- Holds two flat plates of a small quadcopter 20 mm apart, face to face.
- An M2 screw comes through each plate into each end. The screws reach in 4 mm at one end and 4.5 mm at the other.
- A propeller tip sweeps past, 4 mm from the post's axis, and at least 1.5 mm of air must remain.
- At worst a 100 N knock on a guard pushes one end sideways while both ends are held by the plates.
- Ten in each craft, so 1,000 a year. The craft is close to its mass limit.
- Used indoors and dry.

The propeller allows a radius of 4 - 1.5 = 2.5 mm, and I use 4.5 mm bar, which leaves 1.75 mm of air. Aluminium 6061-T6 turns well and keeps ten posts to about 7 g.

If one post took the whole knock alone, its ends would see 100 x 20 / 2 = 1,000 N·mm. The weakest section is the chamfered end, 3.9 mm across with a 2 mm thread in it. There the stress is about 185 MPa, below the alloy's yield of some 240 MPa.

Each end is drilled 8 mm deep and threaded for 6.5 mm, so a 4.5 mm engagement never bottoms out. That leaves 4 mm solid in the middle. Both ends are the same, so a post can't be fitted the wrong way round. Chamfers of 0.3 mm keep burrs off the plates.

CAD program (CadQuery, mm):

```python
"""Post."""

import cadquery as cq

POST_L = 20
POST_D, POST_CHAMFER, POST_THREAD, POST_DRILL = 4.5, 0.3, 6.5, 8

post = (
    cq.Workplane("XY")
    .circle(POST_D / 2)
    .extrude(POST_L)
    .edges("%CIRCLE")
    .chamfer(POST_CHAMFER)
    .faces(">Z")
    .workplane()
    .cboreHole(1.6, 2, POST_THREAD, POST_DRILL)
    .faces("<Z")
    .workplane()
    .cboreHole(1.6, 2, POST_THREAD, POST_DRILL)
)

result = post
```
